Cover the paint cup of an airbrush so that it doesn't spill when the tool is tipped in use, yet lets the paint run out below. The cup's rim is the datum: outside it is 23 mm across; inside it narrows from 21.9 at the rim to 21.4 mm at 1.1 below, and is straight from there for 11.8 mm. The lid goes on and comes off many times a day with wet fingers, without turning, and should take little of the cup's volume. It meets water, alcohol and acetone, should match a pink anodised cup, and is needed 200,000 times a year.

A push-in lid needs no thread to clog with paint. It is turned from aluminium and anodised pink like the cup.

The skirt is 21.25 mm across and reaches 3 mm into the cup. Its 19.5 x 0.8 mm EPDM O-ring sits 1.3 to 2.4 mm below the rim, in the straight part of the bore. The 19.98 mm groove squeezes it by only about 10 %, so that it seals but fingers can still pull it out. The pull is estimated at 6 to 14 N and needs testing.

A 0.8 mm hole through the centre lets air in; without it the sealed cup would stop feeding. The hole is small, so little paint escapes when the tool tips.

An 18 mm recess hollows the skirt and gives its volume back to the cup. The knurled rim is 24 mm across, 0.5 mm proud of the cup all round, which gives fingertips an edge to lift. A low dome closes the top.

CAD program (CadQuery, mm):

```python
"""Lid, from its skirt up: z = 0 is the skirt's lower end, its front, and the cup's rim lies at z = 3."""

import cadquery as cq


def rise(d, z, edge=0.2):
    """The chamfered front end of a diameter."""
    return [(d - 2 * edge, z), (d, z + edge)]


def fall(d, z, edge=0.2):
    """The chamfered rear end of a diameter."""
    return [(d, z - edge), (d - 2 * edge, z)]


KNURL_DEPTH = 0.25  # of the straight knurl on the rim
CUP_D = 23
CUP_WALL = 0.8
CUP_BORE = CUP_D - 2 * CUP_WALL
LID_SKIRT_D, LID_SKIRT, VENT_D = CUP_BORE - 0.15, 3, 0.8
LID_RECESS_D, LID_RECESS_DEPTH = 18, 3.6
LID_GROOVE_D, LID_GROOVE_START, LID_GROOVE_END = 19.98, 0.6, 1.7
LID_KNURL_D, LID_KNURL_END, LID_KNURL_TEETH = 24, LID_SKIRT + 1.5, 70
LID_CROWN, LID_TOP_D, DOME_R = 1.7, 2, 42
LID_L = LID_KNURL_END + LID_CROWN
LID_FRONT = [*rise(LID_SKIRT_D, 0), (LID_SKIRT_D, LID_SKIRT), *rise(LID_KNURL_D, LID_SKIRT, 0.15)]
LID_REAR = fall(LID_KNURL_D, LID_KNURL_END, 0.15)

body = (
    cq.Workplane("XZ")
    .polyline([(0, 0)] + [(d / 2, z) for d, z in LID_FRONT + LID_REAR])
    .radiusArc((LID_TOP_D / 2, LID_L), -DOME_R)
    .lineTo(0, LID_L)
    .close()
    .revolve(360, (0, 0, 0), (0, 1, 0))
)

groove = (
    cq.Workplane("XY", origin=(0, 0, LID_GROOVE_START))
    .circle(CUP_D / 2)
    .circle(LID_GROOVE_D / 2)
    .extrude(LID_GROOVE_END - LID_GROOVE_START)
)

recess = cq.Workplane("XY").circle(LID_RECESS_D / 2).extrude(LID_RECESS_DEPTH)
vent = cq.Workplane("XY").circle(VENT_D / 2).extrude(LID_L)

flutes = (
    cq.Workplane("XY", origin=(0, 0, LID_SKIRT))
    .polarArray(LID_KNURL_D / 2, 0, 360, LID_KNURL_TEETH)
    .polygon(4, 2 * KNURL_DEPTH)
    .extrude(LID_KNURL_END - LID_SKIRT)
)

result = body.cut(groove).cut(recess).cut(vent).cut(flutes)
```
